- Two urethane buffers on a cylinder's clevis pin must land on this part when a door reaches its open position.
- Datum: the seat face, midway between the screws; z up, y along the rod towards the clevis pin.
- A fixed arm above clamps it with two M5 screws from above, 11.5 apart across the rod. They reach 6.8 mm below the seat. The arm provides the adjustment.
- The clevis pin comes to rest at y = 15.85, 16.8 below the seat.
- The buffers are 12.7 in diameter and cover 6.5 to 12.5 mm on each side of the rod's axis.
- The clevis is 12.7 square, stays in line with the rod and must pass freely.
- The rod pulls with up to 370 N, shared by both buffers, at every opening.
- Quantity: 120 a year.

The load has to be taken on both sides of the clevis, or it would bend the rod. That makes the part a fork: a flat body under the arm, with two tines hanging down. The gap of 15 leaves 1.15 mm on each side of the clevis.

The body is 8.5 thick. It holds the whole length of the screws and still clears the top of the clevis by almost 2 mm. The tines reach 21 below the seat, 4 mm past the pin's axis, so each buffer lands on flat metal. Each tine is 5 wide and 6 thick and takes 185 N at 8.3 mm below the body: 1.5 N m on 30 mm³, or 50 MPa. 6061-T6 stands that at every opening with a good margin.

I mill outline and fork from below, then turn the piece over to face the seat and cut the threads. It is nickel plated.

The model, in FreeCAD:

```python
"""Stop shoe. Its origin is on its seat, between the screws."""

import FreeCAD as App
import Part
from FreeCAD import Vector

STOP_PITCH = 11.5
SHOE_W, SHOE_T, SHOE_H, SHOE_FRONT, SHOE_FACE, FORK_T, FORK_GAP = 25, 8.5, 21, -4.5, 9.5, 6, 15
SHOE_HOLES = [(k * STOP_PITCH / 2, 0) for k in (-1, 1)]

NZ = Vector(0, 0, -1)


def drilled(shape, x, y, d, depth):
    return shape.cut(Part.makeCylinder(d / 2, depth, Vector(x, y, 0), NZ))


shoe = Part.makeBox(SHOE_W, SHOE_FACE - SHOE_FRONT, SHOE_T, Vector(-SHOE_W / 2, SHOE_FRONT, -SHOE_T))
fork = Part.makeBox(SHOE_W, FORK_T, SHOE_H - SHOE_T, Vector(-SHOE_W / 2, SHOE_FACE - FORK_T, -SHOE_H))
gap = Part.makeBox(FORK_GAP, FORK_T, SHOE_H - SHOE_T, Vector(-FORK_GAP / 2, SHOE_FACE - FORK_T, -SHOE_H))
shoe = shoe.fuse(fork.cut(gap)).removeSplitter()
for x, y in SHOE_HOLES:
    shoe = drilled(shoe, x, y, 5, SHOE_T)

result = shoe
Part.show(result)
```
